This bar steers both front wheels of a toy car. Datum: front axle centre; x left, y rearward, z up.

- It moves 7.5 mm each way along x, to firm stops.
- Steering pins, 4.4 mm, stand at x = ±50 and reach down to z = −7.4. They swing between y = 13.9 and 22.2.
- Pinion: 10 teeth, module 0.6, 20°, axis along y at x = 9.05, z = 0; teeth from y = 17.4 to 24.2.
- The housing's side walls have outer faces at x = ±30, with openings from y = 17.6 to 23.4, floor at z = −7.5. The cover's rim closes them at z = 0.
- A centring spring, 5 mm across and 24 long, lies on a 3 mm pin along x at y = 20.5, z = −10.2. Fixed cheeks hold its lower half.
- Force: up to 21.5 N.
- 50,000 a year, unlubricated.

One bar can be both rack and tie rod, since the pinion and the two steering pins lie within reach of each other. It slides dry on the housing, so I mould it in acetal.

The pins swing in y while the bar moves only in x. Slots 4.6 mm wide at x = ±50 let them, with a little to spare at both ends.

The bar is 5.4 mm wide and 3.55 thick. Twelve teeth span 22.6 mm, enough for 15 mm of travel with the pinion still in mesh. At 21.5 N a tooth sees about 15 MPa.

Shoulders 37.4 mm from the middle meet the housing's walls at each lock. Low ribs on top run 0.2 mm under the cover's rim and keep the bar from lifting.

Two lugs at x = ±12 reach down over the upper half of the spring's ends. Whichever way the bar moves, one lug squeezes the spring against the far cheek, so a single spring centres both ways. The mould parts at the underside.

CAD program (CadQuery, mm):

```python
"""Rack."""

import math
import cadquery as cq

RIB_DRAFT = 0.6
FRAME_W = 30
FINE = 0.6
PINION = 10
COMPOUND = 50
BACKLASH = 0.1
CENTRE_PLAY = 0.1
FIRST_CENTRES = FINE * (PINION + COMPOUND) / 2 + CENTRE_PLAY / 2
STUB = 0.8
STEER_PIN_D = 4.4
KINGPIN_X = 60
STEER_ARM = (-10, 20)
RACK_TRAVEL = 7.5
STEER_GEAR_X = -9
STEER_MOTOR_X = STEER_GEAR_X + FIRST_CENTRES
RACK_Y, RACK_Z, RACK_STOP_Y = (17.8, 23.2), -7.4, (10, 14)
SPRING_Z, SPRING_WINDOW, LUG_T, GUIDE_PIN = -10.2, 12, 2, (3, 55)  # the window reaches so far each way


def tan(degrees):
    return math.tan(math.radians(degrees))


def across(corners):
    """The (x, z) corners extruded over the rack's width."""
    return cq.Workplane("XZ", origin=(0, RACK_Y[0], 0)).polyline(corners).close().extrude(RACK_Y[0] - RACK_Y[1])


RACK_MIDDLE = sum(RACK_Y) / 2
RACK_PITCH_Z = -FINE * PINION / 2 - CENTRE_PLAY

top, pin, pitch = RACK_PITCH_Z - 1.25 * FINE, KINGPIN_X + STEER_ARM[0], math.pi * FINE
half = lambda up: pitch / 4 - BACKLASH / 2 - up * tan(20)
tooth = [(-half(-1.25 * FINE), top), (half(-1.25 * FINE), top), (half(STUB * FINE), RACK_PITCH_Z + STUB * FINE), (-half(STUB * FINE), RACK_PITCH_Z + STUB * FINE)]
y, lock, foot = RACK_MIDDLE, FRAME_W + RACK_TRAVEL - 0.1, SPRING_Z + 0.1
lug = [(SPRING_WINDOW, RACK_Z), (SPRING_WINDOW, foot + 0.6), (SPRING_WINDOW + 0.6, foot), (SPRING_WINDOW + LUG_T, foot), (SPRING_WINDOW + LUG_T, RACK_Z)]
base = cq.Workplane("XY", origin=(0, 0, RACK_Z))
thick = top - RACK_Z

bar = base.center(0, y).rect(2 * pin, RACK_Y[1] - RACK_Y[0]).extrude(thick)
ends = (
    base.pushPoints([(-pin, (9.6 + 26.8) / 2), (pin, (9.6 + 26.8) / 2)])
    .rect(8, 26.8 - 9.6)
    .extrude(thick)
    .edges("|Z")
    .fillet(3.8)
)
rack = bar.union(ends)

for k in range(-6, 6):
    rack = rack.union(across(tooth).translate((STEER_MOTOR_X + (k + 0.5) * pitch, 0, 0)))

# skids under the cover's rim
skid_h = -0.2 - top
spread = 2 * skid_h * tan(RIB_DRAFT)
skids = (
    cq.Workplane("XY", origin=((20.6 + 38.5) / 2, y, top))
    .rect(38.5 - 20.6 + spread, 1.2 + spread)
    .workplane(offset=skid_h)
    .rect(38.5 - 20.6, 1.2)
    .loft(ruled=True)
    .mirror("YZ", union=True)
)

# stops against the housing's walls
stops = (
    base.polyline([(lock - 0.7, RACK_STOP_Y[0]), (pin, RACK_STOP_Y[0]), (pin, y), (lock, y), (lock, RACK_STOP_Y[1])])
    .close()
    .extrude(thick)
    .mirror("YZ", union=True)
)

# chamfered lugs that reach over the spring's ends
lugs = across(lug).mirror("YZ", union=True)
rack = rack.union(skids).union(stops).union(lugs)

slot_w = STEER_PIN_D + 0.2
slots = (
    base.pushPoints([(-pin, (13.6 + 22.8) / 2), (pin, (13.6 + 22.8) / 2)])
    .slot2D(22.8 - 13.6 + slot_w, slot_w, 90)
    .extrude(thick)
)
guide_way = cq.Workplane("YZ", origin=(-30, RACK_MIDDLE, SPRING_Z)).circle((GUIDE_PIN[0] + 0.4) / 2).extrude(60)
rack = rack.cut(slots).cut(guide_way)

result = rack
```
